Design the fork that holds and steers the nose wheel of a 4.2 kg unmanned aeroplane flown from mown grass. Its datum is the lower end of an 8 mm upright kingpin, tapped M4, with a 14 mm thrust washer round it. The wheel is 45 mm in diameter and 20 mm wide over its hub, on a 4 mm axle 9 mm ahead of the datum and 56.6 mm below it. A steering rod's ball joint, on an M2 screw, has its lower face 18 mm to the left of the datum at the same level and turns the fork ±30°. A landing pushes the axle up with 250 N, and a tuft of grass drags it back with 100 N; neither may leave it bent. Yearly need: 100.

Flat blanks need no tooling, so I fold the fork from one piece of 2 mm sheet: a tab under the kingpin, a web that slopes down at 51° ahead of the wheel, and two cheeks bent back to the axle. They stand 21 mm apart inside, half a millimetre clear of the hub each side. The web passes about 10 mm ahead of the tyre, which leaves room for grass, and a slot lightens it.

The tuft governs. Its 100 N, 56 mm below the tab, bends a neck 15 mm wide: 5.6 N·m over 10 mm³ is 560 MPa. Unhardened C45 would stay bent, so it is hardened and tempered to 45 HRC after folding.

The neck's corners would raise that stress further. The cheeks therefore run out into the tab in 3 mm rounds, and the steering arm leaves it with 2 mm ones. The peak there still needs a test.

The arm is part of the tab, so the kingpin carries no steering torque. Paint keeps off rust.

The model, in build123d:

```python
"""Nose fork."""

import math
from build123d import *

GROUND_ANGLE = 7  # nose up, standing on its wheels
SIDES = (1, -1)  # left, right
PIN_HOLE = 2.1
MAIN_AXLE_Y, MAIN_AXLE_Z, MAIN_WHEEL = 153, -149, (60, 22)
AXLE_D = 4
DATUM_HEIGHT = MAIN_WHEEL[0] / 2 + MAIN_AXLE_Y * math.sin(math.radians(GROUND_ANGLE)) - MAIN_AXLE_Z * math.cos(math.radians(GROUND_ANGLE))
NOSE_WHEEL, NOSE_AXLE_Y = (45, 18), -165
NOSE_AXLE_Z = (NOSE_WHEEL[0] / 2 - DATUM_HEIGHT + NOSE_AXLE_Y * math.sin(math.radians(GROUND_ANGLE))) / math.cos(math.radians(GROUND_ANGLE))
KINGPIN_Y = -156
BLOCK_BOTTOM = -138.5
KINGPIN_THREAD = (4, 10)
THRUST_WASHER = (14, 8.2, 0.5)
FORK_T, FORK_BEND_R, FORK_WIDTH, FORK_RAKE, FORK_TAB = 2, 3, 25, 51, (7, 7.5)  # tab: behind and ahead of the kingpin
FORK_TOP = BLOCK_BOTTOM - THRUST_WASHER[2]
FORK_WEB, FORK_FLANGE_FROM, FORK_CHEEK_FROM, FORK_EYE, FORK_SLOT = 53, 5, 22, 10, (9, 39, 7)  # slot: from, to, wide
FORK_RELIEF, TILLER_ROOT = 3, 2  # inside radii where the cheeks and the steering arm leave the tab
TILLER_R = 18
TILLER_WIDTH = 6


def sin(angle):
    return math.sin(math.radians(angle))


def cos(angle):
    return math.cos(math.radians(angle))


def tan(angle):
    return math.tan(math.radians(angle))


def both_sides(half):
    """A plan outline from its left half."""
    return [*half, *[(-x, y) for x, y in reversed(half)]]


FORK_WEB_PLANE = Plane((0, -FORK_TAB[1], 0), (1, 0, 0), (0, -sin(FORK_RAKE), cos(FORK_RAKE)))  # -Y runs down the web
FORK_AXLE = (NOSE_AXLE_Y - KINGPIN_Y, NOSE_AXLE_Z - FORK_TOP)
FORK_FLAT = FORK_WIDTH - 2 * (FORK_T + FORK_BEND_R)
FORK_HOLES = [(0, KINGPIN_THREAD[0] + 0.2), (TILLER_R, PIN_HOLE)]  # x, diameter


def bent_strip(plane, line, thickness, radius, width):
    """A strip of sheet along a centre line, with the brake's inner radius at each corner."""
    with BuildPart() as strip:
        with BuildSketch(plane):
            with BuildLine():
                FilletPolyline(*line, radius=radius + thickness / 2)
            trace(line_width=thickness)
        extrude(amount=width / 2, both=True)
    return strip.part


def fork_cheek():
    """Seen from the side: X runs down the web, Y from the web's front to the axle."""
    axle = FORK_WEB_PLANE.to_local_coords(Vector(0, *FORK_AXLE))
    along, deep, root = -axle.Y, -axle.Z, FORK_T + FORK_BEND_R + 3.5
    first, last = [math.atan2(root - deep, s - along) - way * math.acos(FORK_EYE / math.hypot(s - along, root - deep)) for s, way in ((FORK_WEB, -1), (FORK_CHEEK_FROM, 1))]
    eye = [(along + FORK_EYE * math.cos(angle), deep + FORK_EYE * math.sin(angle)) for angle in (first, (first + last) / 2 + math.pi, last)]
    with BuildSketch() as cheek:
        with BuildLine():
            Polyline(eye[-1], (FORK_CHEEK_FROM, root), (2 * FORK_FLANGE_FROM + 2, root), (FORK_FLANGE_FROM, root - 3), (FORK_FLANGE_FROM, 0), (FORK_WEB, 0), (FORK_WEB, root), eye[0])
            ThreePointArc(*eye)
        make_face()
        with Locations((along, deep)):
            Circle((AXLE_D + 0.2) / 2, mode=Mode.SUBTRACT)
    return cheek.sketch


def fork_tiller():
    """The steering arm, which stands out from the fork's tab."""
    with BuildSketch() as arm:
        with Locations((TILLER_R / 2, 0)):
            SlotCenterToCenter(TILLER_R, TILLER_WIDTH)
        with Locations((FORK_FLAT / 2, 0)):
            Rectangle(2 * TILLER_ROOT, TILLER_WIDTH + 2 * TILLER_ROOT)
        with Locations([(FORK_FLAT / 2 + TILLER_ROOT, side * (TILLER_WIDTH / 2 + TILLER_ROOT)) for side in SIDES]):
            Circle(TILLER_ROOT, mode=Mode.SUBTRACT)
    return arm.sketch


def fork_reliefs():
    """Seen on the web: the cheeks' bends run out into the tab in a round."""
    with BuildSketch() as reliefs:
        with Locations(both_sides([(FORK_FLAT / 2 + 2 * FORK_RELIEF, -FORK_FLANGE_FROM)])):
            SlotOverall(4 * FORK_RELIEF, 2 * FORK_RELIEF)
    return reliefs.sketch


knee = (-FORK_TAB[1] + FORK_T / 2 * tan(FORK_RAKE / 2), -FORK_T / 2)
end, outer = FORK_WEB_PLANE.from_local_coords((0, -FORK_WEB, -FORK_T / 2)), FORK_T + FORK_BEND_R
side = Plane(FORK_WEB_PLANE.origin, -FORK_WEB_PLANE.y_dir, (1, 0, 0))
with BuildPart() as fork:
    with BuildSketch(Plane(FORK_WEB_PLANE.origin, (1, 0, 0), -FORK_WEB_PLANE.y_dir)):
        RectangleRounded(FORK_WIDTH, 80, outer, align=(Align.CENTER, Align.MAX))
        with Locations((0, -FORK_T)):
            RectangleRounded(FORK_WIDTH - 2 * FORK_T, 80, FORK_BEND_R, align=(Align.CENTER, Align.MAX), mode=Mode.SUBTRACT)
    extrude(amount=FORK_WEB + FORK_EYE)
    extrude(side * fork_cheek(), amount=FORK_WIDTH, both=True, mode=Mode.INTERSECT)
    extrude(FORK_WEB_PLANE * fork_reliefs(), amount=FORK_WIDTH, both=True, mode=Mode.SUBTRACT)
    add(bent_strip(Plane.YZ, [(FORK_TAB[0], knee[1]), knee, (end.Y, end.Z)], FORK_T, FORK_BEND_R, FORK_FLAT))
    extrude(fork_tiller(), amount=-FORK_T)
    with BuildSketch(FORK_WEB_PLANE):
        with Locations((0, -(FORK_SLOT[0] + FORK_SLOT[1]) / 2)):
            SlotOverall(FORK_SLOT[1] - FORK_SLOT[0], FORK_SLOT[2], 90)
    extrude(amount=2 * FORK_T, both=True, mode=Mode.SUBTRACT)
    for x, d in FORK_HOLES:
        with Locations((x, 0)):
            Hole(d / 2, 2 * FORK_T)

result = fork.part
```
